An energy chain needs a landing place beneath a motor that travels with a gantry's bridge. The shelf hangs from the flat underside of a drive housing. Take the middle of that underside as datum: two M6 threads lie 30 mm to each side of it, and the housing ends 61 mm to each side and 73 mm forward. The motor, with its flange, reaches from 180 to about 345 mm forward, 65 mm to each side, and its underside is 3 mm lower than the housing's. The chain's end link is 60 mm long, 116 wide and 30 high. It stands upright with its middle 300 mm forward and 85 mm to one side, on two M6 screws 30 mm apart along its length. Chain and cables pull down with up to 50 N. Forty a year.

The link must sit partly under the motor, so the shelf has to step down first. I fold it from one piece of 3 mm S235. The upper flange lies against the housing. A step 10 mm inside the housing's front edge drops the lower flange until its top is 38.5 mm below the datum. A 30 mm link then clears the motor by 5.5 mm.

The shelf is 200 mm wide and set off to the chain's side, from 45 mm on one side of the middle to 155 on the other. That leaves 12 mm beyond the link's outer edge.

At the housing screws, 50 N x 300 mm = 15 N m bends the upper flange. The housing backs only 61 + 45 = 106 mm of its width, so I count a strip 106 mm wide less two 6.6 mm holes: 108 MPa, under half of the 235 MPa at which S235 yields. The end sags up to about 10 mm, which a chain doesn't mind. All holes are cut flat, before folding.

CAD program (build123d, mm):

```python
"""Motor shelf. Hangs under the bridge's drive housing and takes the moving end of the X chain."""

from build123d import *

Y_HOUSING = (122, 146, 124)
Y_SPAN = 1870
SHELF_T = 3
MOTOR_SHELF, MOTOR_SHELF_PITCH = (270, 200, 40), 60
CHAIN_PITCH = 30
X_CHAIN_Y = 1020
X_CHAIN_END = 300
X = Vector(1, 0, 0)
Z = Vector(0, 0, 1)
CLEARANCE = {4: 4.5, 5: 5.5, 6: 6.6, 8: 9, 10: 11, 12: 12.5}
COUNTERBORE = {4: 8, 5: 10, 6: 11, 8: 14}
IN_FACE = (Align.CENTER, Align.CENTER, Align.MAX)


def facing(point, out):
    return Location(Plane(origin=Vector(point), z_dir=out))


def both(half):
    return (-half, half)


def drill(points, out, d, depth):
    with Locations(*[facing(p, out) for p in points]):
        Cylinder(d / 2, depth, align=IN_FACE, mode=Mode.SUBTRACT)


def clear(points, out, m, depth, sink=0):
    drill(points, out, CLEARANCE[m], depth)
    if sink:
        drill(points, out, COUNTERBORE[m], sink)


def folded(plane, points, t, radius=None):
    """Section of a bent sheet along its middle line; the inside radius is one thickness unless given."""
    with BuildSketch(plane) as section:
        with BuildLine():
            FilletPolyline(*points, radius=(radius or t) + t / 2)
        trace(line_width=t)
    return section.sketch


def motor_shelf_screws(z):
    return [(x, 0, z) for x in both(MOTOR_SHELF_PITCH / 2)]


length, width, drop = MOTOR_SHELF
t, step, edge = SHELF_T, Y_HOUSING[1] / 2 - 10, MOTOR_SHELF_PITCH / 2 + 15
with BuildPart() as shelf:
    line = [(-25, -t / 2), (step, -t / 2), (step, -drop), (step + length, -drop)]
    extrude(folded(Plane.YZ.offset(edge), line, t), amount=width, dir=-X)
    clear(motor_shelf_screws(0), Z, 6, t)
    clear([(Y_SPAN / 2 - X_CHAIN_Y, X_CHAIN_END + y, t / 2 - drop) for y in both(CHAIN_PITCH / 2)], Z, 6, t)

result = shelf.part
```
